A vacuum gate valve is worked by a side handle that slides along this tube. The tube guides the handle and must hold it at both ends of its travel with no hand on it.

From the mounting block's outer face, along the tube's axis:

- The block has an M62 x 1.5 thread in a 13 mm deep recess. A cap with the same thread, 10 mm long, closes the far end.
- The handle's axis stands at 30 mm when shut and 209 mm when open. The last 13 mm before shut need up to 270 N, so swinging the handle 45° should supply that push.
- A 19.7 mm roller on the handle follows the tube. The handle's collar passes 34 mm from the axis.
- Inside runs a slider on guide rings for a 56 mm bore, reaching 42 mm inward and 28 mm outward of the handle. Two sprung acetal pads in it, level with the handle, rub dry on opposite sides of the bore and brake the handle's swing.

The hand may put 200 N on the grip, 120 mm off the axis. 80 °C, 20,000 cycles, 1,500 tubes a year.

One slot does both jobs: its straight part guides the handle and its curved ends push and hold. The tube is 6061-T6, turned and bored, with the slot milled afterwards. Anodising hardens it against the rubbing slider.

- **Slot:** 20 mm wide, 0.3 mm more than the roller. Each end curves round the tube, with wall radii of 25 and 8 mm, so the swing drives the last 13 mm with rising leverage.
- **Notches:** their flanks lie square to the axis, so a push along the rod cannot turn the handle out. Against its own weight only the pads' friction on the bore keeps it in, so the bore stays free of grease where they rub.
- **Outside:** 66 mm, which passes 1 mm under the collar.
- **Length:** 230 mm between shoulders, plus threaded spigots of 12 and 10 mm. The bore runs on through both, so the guide rings stay supported at each end.
- **Wall:** 5 mm. The slot leaves the tube open, so a sideways 200 N on the grip twists it. Along the slot that gives 3 x 200 x 120 / (171 x 5²) = 17 MPa in shear.

CAD program (CadQuery, mm):

```python
"""Guide tube. Along X from the block's face. The slot looks up Z and curves toward Y into a notch at each end."""

import cadquery as cq

NECK_X = 281
BLOCK_T = 25
TUBE_D, TUBE_BORE, TUBE_L = 66, 56, 230
TUBE_THREAD = 62
SPIGOT_L = 12
CAP_SPIGOT = 10
TUBE_LEAD = (0.6, 1.5)
RELIEF, RELIEF_DEEP = 3, 1.1  # thread reliefs
SLOT_W, CAM_OUTER, CAM_INNER, CAM_END, NOTCH_L = 20, 25, 8, 24.5, 8
SHUT_X = 336
OPEN_X = 515
SWING = 45
BLOCK_X = NECK_X + BLOCK_T


def turned(*points):
    """The solid of a half section, given as (radius, z), about Z."""
    return cq.Workplane("XZ").polyline(points).close().revolve(360, (0, 0, 0), (0, 1, 0))


def slot_outline():
    """The slot as seen along the handle: corners (x, y, radius), counter-clockwise."""
    shut, opened, w = SHUT_X - BLOCK_X, OPEN_X - BLOCK_X, SLOT_W / 2
    return [(shut - w, -w, CAM_OUTER), (opened + w, -w, CAM_OUTER), (opened + w, CAM_END, 6), (opened - w, CAM_END, 6),
            (opened - w, w, CAM_INNER), (shut + w, w, CAM_INNER), (shut + w, CAM_END, 6), (shut - w, CAM_END, 6)]


r, crest, neck, end = TUBE_BORE / 2, TUBE_THREAD / 2, TUBE_THREAD / 2 - RELIEF_DEEP, TUBE_L + CAP_SPIGOT
tube = turned((r, TUBE_LEAD[1] - SPIGOT_L), (r + TUBE_LEAD[0], -SPIGOT_L), (crest - 1, -SPIGOT_L), (crest, 1 - SPIGOT_L), (crest, -RELIEF), (neck, -RELIEF), (neck, 0),
              (TUBE_D / 2, 0), (TUBE_D / 2, TUBE_L), (neck, TUBE_L), (neck, TUBE_L + RELIEF), (crest, TUBE_L + RELIEF), (crest, end - 1), (crest - 1, end),
              (r + TUBE_LEAD[0], end), (r, end - TUBE_LEAD[1])).rotate((0, 0, 0), (0, 1, 0), 90)

# the curves' walls are parallel to the slot's, not radial
slot = cq.Workplane("XY").polyline([(x, y) for x, y, _ in slot_outline()]).close().extrude(TUBE_D)
for x, y, radius in slot_outline():
    slot = slot.edges(cq.selectors.NearestToPointSelector((x, y, TUBE_D / 2))).fillet(radius)

notches = (
    cq.Workplane("XY")
    .transformed(rotate=(-SWING, 0, 0))
    .pushPoints([(x - BLOCK_X, -NOTCH_L / 2) for x in (SHUT_X, OPEN_X)])
    .slot2D(NOTCH_L + SLOT_W, SLOT_W, 90)
    .extrude(TUBE_D)
)

result = tube.cut(slot).cut(notches)
```
